- The cutting blade of a locking folding knife; edge at least 55 mm.
- Datum: pivot axis; point toward +y, edge on the -x side, z = 0 at mid thickness.
- Turns on a Ø4.97 barrel between Ø9 washers, 2.6 mm apart.
- Stop pin Ø2.5: at (10.2, 0.85) when open, (-10.16, -1.21) when shut.
- Open: a lock bar springs in from the -z side behind the tang, from x = -5.3 outward. Its end faces +y, turned 1°, and meets the tang's -z side 5.34 mm from the axis. It must wedge and take up wear; friction at least 0.15.
- Shut: a Ø1.5 ball presses on the -z side at (2.41, 7.68) with 12 N. Opening at most 15 N, by thumb or forefinger.
- Shut: standoffs Ø4.5 at (-11.9, 33.2) and (-3.1, 70.6); the handle ends at y = 79 and hides the blade from x = -12.8 to about 6.
- 100 N at mid edge; 100 N on the spine at the point.
- Food, sweat. 50,000 a year.

The blade must hold an edge and resist fruit juice, so it is stainless 420: blanked, hardened, then ground on its faces, bore, stop faces, lock face and bevels.

The point lies 73.6 mm from the pivot, inside the handle when shut, and the edge clears the nearer standoff by about 1.3 mm. The flat grind slopes 4.5°, and the edge is sharpened at 16° a side.

The shoulder at y = 2.1 meets the pin when open, the flipper's root when shut. The flipper stands 6.5 mm out of the handle for the forefinger. A thumb hole nearly 19 mm long lies where the handle leaves the blade bare, and is milled, as its web to the spine narrows to about 1.6 mm.

The lock face slants 7°. Its tangent, 0.12, is below the friction, so the bar holds.

The detent hole is 1.15 mm. It lies 0.1 mm past the ball, which draws the blade onto its stop. The ball so meets the rim 0.48 mm off its own axis, at 40°, and with a friction of 0.15 the thumb needs about 6 N at the middle of its hole, 19 mm from the pivot.

CAD program (OpenSCAD, mm):

```openscad
// Blade.

$fn = 96;

BLADE_T = 2.6;
LINER_T = 1.2;
WASHER_T = 0.7;
PIVOT_D = 5;
OPEN = -85;
SHUT = 93;
TIP = [3.9, 73.5];
HEEL = [-9.1, 12.3];
CLIP_POINT = [9.3, 53.9];
SHOULDER = [12.6, 2.1];
EDGE_CURVE = [[-2.9, 64.1, 50], [-7.9, 42.7, 85]];
SPINE = [[9.7, 39.2, 200], [each CLIP_POINT, 4]];
CHOIL = [-5.9, 8.8, 2.3];
SHOULDER_R = 0.7;
THUMB_HOLE = [[8.7, 34.4, 1.4], [4.7, 11.1, 3], [11.3, 6.2, 1.4], [11, 16, 80]];
JIMPS = 4;
JIMP_PITCH = 2.5;
JIMP_START = 1.9;
JIMP_LEAN = 5.5;
JIMP_CREST = [0.15, 1.3];  // corner's height over the spine, radius
JIMP_ROOT = [-0.65, 0.9];
PLUNGE_Y = 10.7;  // the grind ends in a square step
GRIND_Z = 0.27;  // the flat grind: half thickness at the edge, slope
GRIND_ANGLE = 4.5;
SWEDGE_Z = 0.3;  // the false edge on the spine
SWEDGE_ANGLE = 9;
EDGE_ANGLE = 16;  // a side
EDGE_STOCK = 0.2;  // left outside the edge for the bevels to take off
FLIPPER_TIP = [[-19.9, -0.3, 1.5], [-18.1, -2.9, 1.5]];  // blunt, and hooked toward the finger
FLIPPER_HOLLOW_X = -13;
FLIPPER_HOLLOW_R = 6;
TANG_R = 8.8;  // to the lock face's outer corner, which passes inside the stop pin
STOP_D = 2.5;
STOP_REACH = 10.2;
LOCK_X = -5.8;
LOCK_Y = 4.8;
LOCK_LEAN = 6;  // degrees in the flat: aims a closing load through the bar's waist at its root
LOCK_ANGLE = 7;  // the lock face's slant across the tang
LOCK_DEPTH = 0.8;  // the bar's way across the tang; it goes 0.4 further as it takes up the pivot's play
BAR_L = 49;
BAR_CURVE = 24;  // the set is one arc of this length from the root, not a kink
BALL_AT = [-7.8, 2];
BALL_PROUD = 0.5;
DETENT_D = 1.15;  // the ball seats on this rim, whose size sets the opening force
DETENT_DEPTH = 0.8;
DETENT_LEAD = 0.7;  // degrees past the ball, so that it draws the blade onto its stop
EPS = 0.001;

function xy(p) = [p.x, p.y];
function degrees(a) = a * 180 / PI;
function heading(a, b) = atan2(b.y - a.y, b.x - a.x);
function left(angle) = [-sin(angle), cos(angle)];

// A corner turned about the origin, then moved to a centre.
function turned(corner, angle, about = [0, 0]) =
    let (x = corner.x, y = corner.y, c = cos(angle), s = sin(angle))
    [about.x + x * c - y * s, about.y + x * s + y * c, if (len(corner) > 2) corner[2]];

// The point that lies a length past b on the line from a.
function beyond(a, b, length) =
    xy(b) + (xy(b) - xy(a)) * length / norm(xy(b) - xy(a));

STOP_AT = turned([STOP_REACH, SHOULDER.y - STOP_D / 2], OPEN);
FLIPPER_Y = turned(STOP_AT, -SHUT).y + STOP_D / 2;
DETENT_AT = turned(BALL_AT, -SHUT - DETENT_LEAD);
BAR_ROOT_X = LOCK_X - BAR_L;
BAR_TURN_X = BAR_ROOT_X + BAR_CURVE / 2;
BAR_ARM = LOCK_X - BAR_TURN_X;
BALL_ARM = BALL_AT.x - BAR_TURN_X;
BAR_SITS = degrees((WASHER_T - BALL_PROUD) / BALL_ARM);
BAR_LOCKED = degrees((WASHER_T + LOCK_DEPTH) / BAR_ARM) - BAR_SITS;
BAR_END_R = -turned([LOCK_X, LOCK_Y], -LOCK_LEAN).x;
LOCK_R = BAR_END_R + BAR_ARM * (1 - cos(BAR_LOCKED))
    + (BLADE_T + LINER_T - LOCK_DEPTH) * tan(LOCK_ANGLE);
LOCK_TURN = LOCK_LEAN - OPEN;
LOCK_FACE = [
    for (corner = [[-LOCK_R, sqrt(pow(TANG_R, 2) - pow(LOCK_R, 2)), 0.4], [-LOCK_R, -4, 5]])
        turned(corner, LOCK_TURN)
];
TANG = [
    [-8.4, FLIPPER_Y, 1], [-8.4, -2.8, 5],
    each LOCK_FACE,
    [8, -2, 3], [8, SHOULDER.y, 0.8]
];
JIMPING = [
    for (k = [0 : 2 * JIMPS - 1])
        let (jimp = k % 2 == 0 ? JIMP_ROOT : JIMP_CREST)
        turned([jimp[0], JIMP_START + k * JIMP_PITCH / 2, jimp[1]], -JIMP_LEAN, SHOULDER)
];
FLIPPER = [each FLIPPER_TIP, [FLIPPER_HOLLOW_X, FLIPPER_Y, FLIPPER_HOLLOW_R]];
BLADE = [
    beyond(CLIP_POINT, TIP, EDGE_STOCK),
    for (corner = EDGE_CURVE) corner - [EDGE_STOCK, 0, 0],
    beyond(CHOIL, HEEL, EDGE_STOCK),
    CHOIL,
    each FLIPPER,
    each TANG,
    [each SHOULDER, SHOULDER_R],
    each JIMPING,
    each SPINE
];
EDGE = [
    beyond(EDGE_CURVE[0], TIP, 4),
    each EDGE_CURVE,
    beyond(EDGE_CURVE[len(EDGE_CURVE) - 1], HEEL, HEEL.y - PLUNGE_Y)
];
SWEDGE = [beyond(TIP, CLIP_POINT, 40), beyond(CLIP_POINT, TIP, 3)];
BEVELS = [[EDGE, GRIND_Z, GRIND_ANGLE], [SWEDGE, SWEDGE_Z, SWEDGE_ANGLE], [EDGE, 0, EDGE_ANGLE]];

side = BLADE_T / 2;
top = BLADE_T / 2 + 0.1;

// The line through a list of corners, as points [x, y, heading].
function rounded(corners) = [
    for (i = [0 : len(corners) - 1])
        let (
            n = len(corners),
            corner = corners[i],
            back = heading(corners[(i + n - 1) % n], corner),
            ahead = heading(corner, corners[(i + 1) % n])
        )
        each (len(corner) < 3
            ? [[corner.x, corner.y, i == 0 ? ahead : back]]
            : let (
                r = corner[2],
                turn = (ahead - back + 540) % 360 - 180,
                start = xy(corner) - r * tan(abs(turn) / 2) * [cos(back), sin(back)],
                centre = start + sign(turn) * r * left(back),
                // large radii get finer steps
                steps = max(2, ceil(abs(turn) * $fn * (r > 10 ? 8 : 1) / 360))
            )
            [
                for (k = [0 : steps])
                    let (
                        angle = back + turn * k / steps,
                        p = centre - sign(turn) * r * left(angle)
                    )
                    [p.x, p.y, angle]
            ])
];

module outline(corners) {
    polygon([for (p = rounded(corners)) xy(p)]);
}

// What a grinding wheel takes off: a section (distance to the left, height) carried along a path.
module swept(path, section) {
    stations = rounded(path);
    n = len(section);
    last = (len(stations) - 1) * n;
    points = [
        for (p = stations, s = section)
            let (q = xy(p) + s[0] * left(p[2]))
            [q.x, q.y, s[1]]
    ];
    faces = [
        [for (j = [0 : n - 1]) j],
        [for (j = [n - 1 : -1 : 0]) last + j],
        for (i = [0 : len(stations) - 2], j = [0 : n - 1])
            let (a = i * n + j, b = i * n + (j + 1) % n)
            each [[b, a, a + n], [b, a + n, b + n]]
    ];
    polyhedron(points, faces, convexity = 4);
}

module bevel(edge, z, angle) {
    slope = tan(angle);
    // the wheel's rim stands up clear of the blade
    section = [[-0.5, z - 0.5 * slope], [(top - z) / slope, top], [0, top], [-0.5, top + 1]];
    swept(edge, section);
    mirror([0, 0, 1]) swept(edge, section);
}

// the lock face's slant
module lock_slant() {
    slant = [
        for (corner = [[0, 1], [-1, 1], [-1, -2 * BLADE_T], [0, -2 * BLADE_T]])
            turned(corner, LOCK_ANGLE, [-LOCK_R + EPS, side])
    ];
    rotate([0, 0, LOCK_TURN])
        rotate([90, 0, 0])
            linear_extrude(2 * TANG_R, center = true)
                polygon(slant);
}

// a blind hole, with the point of a 118 degree drill
module detent() {
    translate([DETENT_AT.x, DETENT_AT.y, -side])
        rotate_extrude()
            polygon([
                [0, side - top],
                [DETENT_D / 2, side - top],
                [DETENT_D / 2, DETENT_DEPTH],
                [0, DETENT_DEPTH + DETENT_D / 2 / tan(59)]
            ]);
}

difference() {
    linear_extrude(2 * side, center = true, convexity = 10) outline(BLADE);
    linear_extrude(2 * top, center = true, convexity = 4) outline(THUMB_HOLE);
    cylinder(h = 2 * top, d = PIVOT_D, center = true);
    for (b = BEVELS) bevel(b[0], b[1], b[2]);
    lock_slant();
    detent();
}
```
